A ball nut needs an insert that takes each ball out of the groove, over the screw's crest and back into the groove one lead (5 mm) earlier. There are four in a nut, so 8,000 a year.

Measure from the screw's axis and the window's centre. The balls are 3.175 mm and run at 10.55 mm radius, right-handed; the crest is at 10 mm. The balls leave and rejoin the groove 30 degrees to either side of the centre. The window in the nut is 10 mm along the axis and 13 mm across, with R2.5 corners, and widens to 17 mm across beyond 14.5 mm radius. A sleeve of 18 mm radius closes it from outside.

The balls pass both ways, in grease, and push only lightly on the insert. It must not drop on to the screw.

The S-shaped channel would be costly to machine 8,000 times, so I mould the insert in PA6. The channel is open towards the screw, so the mould pulls straight off it.

At mid-way the ball is lifted by 1.3 mm. Its underside is then at 11.85 − 1.59 = 10.26 mm radius, 0.26 mm above the crest. The channel has a 1.8 mm radius, which gives the ball about 0.2 mm all round. The insert's inner face is at 10.2 mm radius, below the balls' centres, so its walls push a ball up the groove's flank and don't wedge it.

The wide head rests on the window's step and stops the insert from dropping in. A gap of 0.05 mm a side leaves room for glue. The head ends at 17.8 mm radius, just under the sleeve. A pocket in its back keeps the plastic even, with about 1 mm left over the channel's roof. The sides have 0.6 degrees of draft.

CAD program (CadQuery, mm):

```python
"""Deflector."""

from math import cos, pi, radians, sin
import cadquery as cq

SCREW_D = 20
LEAD = 5
BALL_CIRCLE = 21.1
RETURN_ANGLE, RETURN_LIFT, CHANNEL_R = 30, 1.3, 1.8  # half the angle and the rise of a ball's way back
BARREL_D = 36
WINDOW_L, WINDOW_W, WINDOW_R, WINDOW_HEAD_L, WINDOW_SEAT = 13, 10, 2.5, 17, 14.5  # for the deflectors
GLUE_GAP = 0.05
DEFLECTOR_BORE = SCREW_D + 0.4  # its walls reach below the balls' centres and lift them


def rounded_rect(width, height, r):
    return cq.Sketch().rect(width, height).vertices().fillet(r)


def ball_way(angle):
    """Centre of a ball in its circuit; angle runs from -180 to 180, with the deflector at 0."""
    t = max(-1, min(1, angle / RETURN_ANGLE)) * pi / 2
    r = BALL_CIRCLE / 2 + RETURN_LIFT * cos(t)
    return cq.Vector(r * cos(radians(angle)), r * sin(radians(angle)), LEAD * (angle / 360 - sin(t) / 2))


# Lifts the balls over the screw's crest and sets them one lead back
seat = (WINDOW_SEAT, 0, 0)
width = WINDOW_W - 2 * GLUE_GAP
body = (
    cq.Workplane("ZY", origin=seat)
    .placeSketch(rounded_rect(width, WINDOW_L - 2 * GLUE_GAP, WINDOW_R))
    .extrude(7, taper=0.6)
)
head = (
    cq.Workplane("YZ", origin=seat)
    .placeSketch(rounded_rect(WINDOW_HEAD_L - 2 * GLUE_GAP, width, WINDOW_R))
    .extrude(4, taper=0.6)
)
barrel = cq.Workplane("XY").circle(BARREL_D / 2 - 0.2).extrude(WINDOW_W / 2, both=True)
bore = cq.Workplane("XY").circle(DEFLECTOR_BORE / 2).extrude(WINDOW_W / 2, both=True)
coring = (
    cq.Workplane("YZ", origin=(WINDOW_SEAT + 0.2, 0, 0))
    .placeSketch(rounded_rect(WINDOW_L - 3, WINDOW_W - 3, 1))
    .extrude(4, taper=-2)
)

# the channel, open toward the screw
roof_x, roof_y = CHANNEL_R * cos(radians(5)), CHANNEL_R * sin(radians(5))
sections = []
for angle in range(-54, 55, 6):
    ahead = ball_way(angle + 3) - ball_way(angle - 3)
    plane = cq.Plane(ball_way(angle), ahead.cross(cq.Vector(-1, 0, 0)), ahead)
    section = (
        cq.Workplane(plane)
        .moveTo(roof_x, roof_y)
        .threePointArc((0, CHANNEL_R), (-roof_x, roof_y))
        .lineTo(-CHANNEL_R - 0.2, -2)
        .lineTo(CHANNEL_R + 0.2, -2)
        .close()
    )
    sections.append(section.val())
channel = cq.Workplane(obj=cq.Solid.makeLoft(sections))

result = body.union(head).intersect(barrel).cut(bore).cut(coring).cut(channel)
```
